The middle section of a small servo's case joins two covers, keeps rain out and draws about 2 W from the motor. Measured from the centre of its lower end, with the lead at +x, an upright 17 mm motor passes through at x = −9.7, four 2 mm screws pass at (±17.8, ±7.7), and two M1.6 screws pulling 80 N each come down at (3.9, ±7.9) to z = 14; a gear deck rests at z = 16.5, the top cover's edge stands at z = 17.2, and a circuit board 15.3 mm wide, from x = 0.4 to 17.7, is pressed up against stops at z = 0.7. At each end a gasket of 39.4 × 19.2 mm outline, corners 1.1, is to be held 0.7 mm high, the lead's grommet needs a 5.8 mm wide opening up to z = 2.7, and the whole must pass a 41 × 20.5 mm hole; 30,000 a year.

Heat decides the material: aluminium spreads the motor's 2 W over the whole outside. Nearly everything the neighbours need runs straight up, so I extrude the section in 6063-T6, saw it to 17.1 mm and anodise it.

The outside is 40.2 × 20 mm. A 17.2 mm cradle wraps the motor, with 1.4 mm of wall at the sides. The screw channels open into the hollow beside them, so the die needs two mandrels and not six. Ribs along the walls give the M1.6 screws their metal: 3.4 mm across, they leave 0.9 mm round the thread, and the screws engage 2.5 mm. The same ribs and a second pair stop the board.

Milling adds what changes along the length. A 39.4 × 19.2 mm rebate at each end takes a gasket; the lower is 0.7 deep, the upper 0.6, because the cover stands 0.1 off. The grommet's notch is cut through the end wall.

The part in FreeCAD (millimetres):

```python
"""Middle case."""

import math
import FreeCAD as App
import Part
from FreeCAD import Vector

LENGTH = 40.2
WIDTH = 20
CORNER_R = 1.3
WALL = 1.3
LOWER_SEAM, UPPER_SEAM = 3.7, 20.9
SEAM_GAP = 0.1  # the top cover's skirt stops short of the middle case, so that the screws clamp the deck
SLEEVE_H = UPPER_SEAM - SEAM_GAP - LOWER_SEAM
ROOM_L, ROOM_W = LENGTH - 2 * WALL, WIDTH - 2 * WALL
CASE_SCREW_X, CASE_SCREW_Y = 17.8, 7.7
CHANNEL_R = 1.15
TOP_SCREW_X = 3.9
TOP_SCREW_Y = 7.9
TOP_SCREW_D = 1.6
TOP_TAP_DRILL, TOP_TAP_DEPTH, TOP_DRILL_DEPTH = 1.25, 4, 5
CASE_SCREWS = [(i * CASE_SCREW_X, j * CASE_SCREW_Y) for i in (-1, 1) for j in (-1, 1)]
TOP_SCREWS = [(TOP_SCREW_X, j * TOP_SCREW_Y) for j in (-1, 1)]
RIM, REBATE_H, REBATE_R = 0.4, 0.7, 1.1
REBATE_L, REBATE_W = LENGTH - 2 * RIM, WIDTH - 2 * RIM


def pitch_r(gear):
    teeth, module = gear
    return teeth * module / 2


# teeth and module
SECOND_PINION, THIRD_WHEEL = (10, 0.4), (35, 0.4)
THIRD_PINION, OUTPUT_WHEEL = (11, 0.5), (33, 0.5)
OUTPUT_X = 10.3
CENTRE_X = OUTPUT_X - pitch_r(OUTPUT_WHEEL) - pitch_r(THIRD_PINION)
MOTOR_X = CENTRE_X - pitch_r(THIRD_WHEEL) - pitch_r(SECOND_PINION)
DECK_FOOT = UPPER_SEAM - REBATE_H
CRADLE_D, CRADLE_WALL, CHANNEL_WALL, CHANNEL_SLIT, SCREW_RIB_D, SECTION_R = 17.2, 1.2, 1.1, 1.8, 3.4, 0.4
BOARD_RIB_X, BOARD_RIB_L, BOARD_RIB_Y = 15.2, 2, 7  # these two ribs and those of the top screws hold the board down
NOTCH_W, NOTCH_TOP = 5.8, 6.4
UP = Vector(0, 0, 1)


def rounded_block(length, width, radius, height, x=0, y=0, z=0):
    """Block centred on x and y, standing on z, with rounded upright edges"""
    block = Part.makeBox(length, width, height, Vector(x - length / 2, y - width / 2, z))
    return block.makeFillet(radius, [e for e in block.Edges if e.BoundBox.ZLength > height / 2])


def post(radius, x, y, seam=0):
    """Cylinder of the sleeve's height, with its seam turned to the given angle"""
    foot = Vector(x, y, 0)
    return Part.makeCylinder(radius, SLEEVE_H, foot).rotated(foot, UP, seam)


def flip(p):
    return Vector(p.x, -p.y, p.z)


def line(p, q):
    return Part.LineSegment(p, q).toShape()


def arc(p, middle, q):
    return Part.Arc(p, middle, q).toShape()


def short_arc(centre, p, q):
    """The shorter arc about the centre from p to q"""
    towards = (p - centre) + (q - centre)
    return arc(p, centre + towards * ((p - centre).Length / towards.Length), q)


def prism(edges):
    return Part.Face(Part.Wire(edges)).extrude(UP * SLEEVE_H)


def motor_cradle():
    """Room of the motor, open to the two screw channels beside it"""
    motor = Vector(MOTOR_X, 0, 0)
    r, tip_r = CRADLE_D / 2, SECTION_R / 2
    side_x = CHANNEL_R - CASE_SCREW_X
    tip_x = side_x + tip_r
    tip = Vector(tip_x, math.sqrt((r + tip_r) ** 2 - (tip_x - MOTOR_X) ** 2), 0)
    a = motor + (tip - motor) * (r / (r + tip_r))
    b = Vector(side_x, tip.y, 0)
    c = Vector(side_x, CASE_SCREW_Y, 0)
    top = Vector(-CASE_SCREW_X, CASE_SCREW_Y + CHANNEL_R, 0)
    d = Vector(-ROOM_L / 2, CASE_SCREW_Y - math.sqrt(CHANNEL_R ** 2 - (ROOM_L / 2 - CASE_SCREW_X) ** 2), 0)
    return prism([
        arc(flip(a), Vector(MOTOR_X + r, 0, 0), a),
        short_arc(tip, a, b),
        line(b, c),
        arc(c, top, d),
        line(d, flip(d)),
        arc(flip(d), flip(top), flip(c)),
        line(flip(c), flip(b)),
        short_arc(flip(tip), flip(b), flip(a)),
    ])


def electronics_bay():
    """Room between the cradle and the end wall, less the ribs and the walls of the screw channels"""
    motor = Vector(MOTOR_X, 0, 0)
    r, corner_r = CRADLE_D / 2 + CRADLE_WALL, 1
    corner_y = ROOM_W / 2 - corner_r
    corner = Vector(MOTOR_X + math.sqrt((r + corner_r) ** 2 - corner_y ** 2), corner_y, 0)
    a = motor + (corner - motor) * (r / (r + corner_r))
    b = Vector(corner.x, ROOM_W / 2, 0)
    c = Vector(ROOM_L / 2, ROOM_W / 2, 0)
    bay = prism([
        arc(flip(a), Vector(MOTOR_X + r, 0, 0), a),
        short_arc(corner, a, b),
        line(b, c),
        line(c, flip(c)),
        line(flip(c), flip(b)),
        short_arc(flip(corner), flip(b), flip(a)),
    ])
    ribs = [post(SCREW_RIB_D / 2, x, y, math.copysign(90, y)) for x, y in TOP_SCREWS]
    ribs += [rounded_block(BOARD_RIB_L, ROOM_W - 2 * BOARD_RIB_Y, SECTION_R, SLEEVE_H, BOARD_RIB_X, j * ROOM_W / 2)
             for j in (-1, 1)]
    ribs += [post(CHANNEL_R + CHANNEL_WALL, x, y) for x, y in CASE_SCREWS[2:]]
    for rib in ribs:
        bay = bay.cut(rib)
    return bay


def sleeve_section():
    """The extruded section: motor cradle, electronics bay, four screw channels and four ribs, inside"""
    section = rounded_block(LENGTH, WIDTH, CORNER_R, SLEEVE_H)
    section = section.cut(electronics_bay()).cut(motor_cradle())
    for x, y in CASE_SCREWS[2:]:
        angle = math.copysign(135, -y)
        slit = Part.makeBox(4, CHANNEL_SLIT, SLEEVE_H, Vector(0, -CHANNEL_SLIT / 2, 0))
        slit.Placement = App.Placement(Vector(x, y, 0), App.Rotation(UP, angle)) * slit.Placement
        section = section.cut(post(CHANNEL_R, x, y, angle)).cut(slit)
    return section.removeSplitter()


sleeve, floor = sleeve_section(), DECK_FOOT - LOWER_SEAM
for z in (0, floor):
    sleeve = sleeve.cut(rounded_block(REBATE_L, REBATE_W, REBATE_R, REBATE_H, z=z))
sleeve = sleeve.cut(Part.makeBox(4 * WALL, NOTCH_W, NOTCH_TOP - LOWER_SEAM,
                                 Vector(LENGTH / 2 - 2 * WALL, -NOTCH_W / 2, 0)))
for x, y in TOP_SCREWS:
    sleeve = sleeve.cut(Part.makeCylinder(TOP_SCREW_D / 2, TOP_TAP_DEPTH, Vector(x, y, floor - TOP_TAP_DEPTH)))
    sleeve = sleeve.cut(Part.makeCylinder(TOP_TAP_DRILL / 2, TOP_DRILL_DEPTH, Vector(x, y, floor - TOP_DRILL_DEPTH)))

result = sleeve.removeSplitter()
Part.show(result)
```
